Two battery packs of 150 kg stand side by side in the middle of a transfer cart, and need a floor that can be put in from below. The frame's opening is 770 x 740 mm (x by y, from its centre). Six lugs with M10 threads reach into it, at x = 0 and ±340, y = ±350; their undersides are the level on which the packs stand. Each pack is 310 x 640 mm, centred at x = ±195, and is held by M10 screws at 28 mm to either side of its own centreline, y = ±340, which reach 10 mm below its foot. A cable channel between the packs is held by M6 screws at x = 0, y = ±220. The cart is low, so at most 15 mm may be used below the packs, screw heads aside. 40 a year.

The tray hangs under six lugs, and 300 kg pull on their screws with only about 0.5 kN each. So a flat plate will do, laser-cut from 10 mm S355 to 766 x 736 mm. That leaves 2 mm all round for lifting it into the opening, and the screw holes are 12 mm for the same reason.

Ten millimetres give the packs' M10 screws one diameter of thread. Four windows of 200 x 220 mm under the packs save nearly 14 kg of 44, and each pack still bears on a rim. Where the windows are, 366 mm of width is left. With the weight spread over a 700 mm span, the moment is 0.26 kN m, the stress about 42 MPa and the sag about 2 mm. Two M6 threads on the centreline hold the cable channel.

The model, in CadQuery:

```python
"""Battery tray."""

import cadquery as cq

POST = 60
LONG_Y, CROSS_X = 400, 415
BAY_X, BAY_Y = CROSS_X - POST / 2, LONG_Y - POST / 2  # half sizes of the frame's opening
TRAY = 10
TRAY_PLAY = 2
TRAY_LUG_IN = 20
TRAY_SCREWS = [(x, s * (BAY_Y - TRAY_LUG_IN)) for x in (-340, 0, 340) for s in (-1, 1)]
BATTERY_X = 195
BATTERY_FEET = [(x, y) for x in (-28, 28) for y in (-340, 340)]
DUCT_SCREWS = (-220, 220)
CLEAR = {3: 3.4, 4: 4.5, 5: 5.5, 6: 6.6, 8: 9, 10: 11, 12: 13.5, 16: 17.5}
BOTH = (-1, 1)


def moved(points, x, y):
    return [(x + u, y + v) for u, v in points]


windows = (
    cq.Workplane("XY")
    .rarray(2 * BATTERY_X, 300, 2, 2)
    .rect(200, 220)
    .extrude(TRAY)
    .edges("|Z")
    .fillet(30)
)

tray = (
    cq.Workplane("XY")
    .box(2 * (BAY_X - TRAY_PLAY), 2 * (BAY_Y - TRAY_PLAY), TRAY, centered=(True, True, False))
    .edges("|Z")
    .fillet(10)
    .cut(windows)
    .faces(">Z")
    .workplane(origin=(0, 0, TRAY))
    .pushPoints(TRAY_SCREWS)
    .hole(CLEAR[10] + 1)
    .pushPoints([p for s in BOTH for p in moved(BATTERY_FEET, s * BATTERY_X, 0)])
    .hole(10)
    .pushPoints([(0, y) for y in DUCT_SCREWS])
    .hole(6)
)

result = tray
```
